- Job: one sheet of the outer magnetic ring of a servo motor's stator. It closes the flux between twelve wound teeth and passes torque to the housing.
- Needed: 1,000,000 a year, for 5,000 stacks of 100 mm.
- Datum: motor axis. Housing: aluminium, bore 164 H6. The stack is shrunk in with epoxy, which sets at 130 C.
- Teeth: every 30 degrees, the first at the top; 15 wide up to radius 69.5, then tapering to 13.6 at radius 70.92. They enter along the axis and must seat without a gap.
- Coil formers end in flats 69.4 from the axis, 35.7 wide.
- A 6 mm pin in the housing, at the top, reaches in to radius 79.1 and sets the angle.
- Each tooth carries up to 1.43 T; at most 0.58 of that turns one way. Frequency reaches 200 Hz.
- Peak torque is 56.4 N m on the whole stack. The sheets must be joined before fitting.

At 200 Hz the ring has to be thin sheet, so it is 0.5 mm M400-50A. A million a year pays for a progressive die: grooves first, then the window, and last the outline.

The window has twelve flats at 69.5, which clear the coil formers by 0.1. Each flat has a tapered seat ending at 70.9, so a tooth bears with 0.02 of grip.

The outside is 164.08, for 0.08 of grip in the cold housing. That leaves 82.04 - 69.5 / cos 15 = 10.1 mm of iron at the slots, and 1.43 x 15 x 0.58 / 10.1 = 1.2 T.

Aluminium outgrows steel by 164 x 0.0000115 = 0.0019 mm per K, so the grip alone is gone once both are 42 K warmer. The epoxy sets at 130 C in the gap that is then open, and keeps the stack tight up to there; it must not be left out.

One groove, 6.1 wide and 3.2 deep, takes the pin, and no other groove fits it. Five grooves, 4 wide and 1.2 deep, keep the weld seams below the outside. All six lie behind teeth, where the ring is 11.1 deep and the flux parts. Under the pin 7.9 mm remains.

CAD program (build123d, mm):

```python
"""Yoke lamination."""

import math
from build123d import *

FRAME_BORE = 164
PIN_D = 6
SHEET = 0.5
STATOR_D = FRAME_BORE + 0.08
TEETH = 12
TOOTH_W = 15
SLOT_R = 0.3
SLOT_FLOOR = 69.5
TOOTH_END = 70.9
TOOTH_END_W = 13.6
PIN_GROOVE = (PIN_D + 0.1, 3.2)
WELD_GROOVE = (4, 1.2)
WELD_GROOVES = 5


def lean(height, angle):
    return height * math.tan(math.radians(angle))


def outline(points, plane=Plane.XY):
    """A polygon; a third number rounds that corner."""
    with BuildSketch(plane) as sketch:
        Polygon(*[p[:2] for p in points], align=None)
        for p in points:
            if len(p) > 2:
                fillet(sketch.vertices().sort_by_distance(p[:2])[0], p[2])
    return sketch.sketch


def tooth_angle(k):
    return 90 + k * 360 / TEETH


def turned(points, angle):
    return [(*tuple(Vector(*p[:2]).rotate(Axis.Z, angle))[:2], *p[2:]) for p in points]


def mirrored(points):
    """The points below the x axis, and then their images above it."""
    return points + [(x, -y, *r) for x, y, *r in reversed(points)]


def yoke_window():
    """Twelve flats for the bobbins, each with the seat of a tooth."""
    seat = mirrored([(SLOT_FLOOR, -TOOTH_W / 2), (TOOTH_END, -TOOTH_END_W / 2)])
    return [p for k in range(TEETH) for p in turned([*seat, (SLOT_FLOOR, lean(SLOT_FLOOR, 180 / TEETH))], tooth_angle(k))]


def yoke_grooves():
    """In the back: one for the pin, and the others for the welds."""
    r, sizes = FRAME_BORE / 2, [PIN_GROOVE] + [WELD_GROOVE] * WELD_GROOVES
    return [turned(mirrored([(r - deep, -wide / 2, SLOT_R), (r + 1, -wide / 2, SLOT_R)]), 90 + k * 360 / len(sizes)) for k, (wide, deep) in enumerate(sizes)]


with BuildPart() as lamination:
    with BuildSketch():
        Circle(STATOR_D / 2)
        add([outline(corners) for corners in (yoke_window(), *yoke_grooves())], mode=Mode.SUBTRACT)
    extrude(amount=SHEET)

result = lamination.part
```
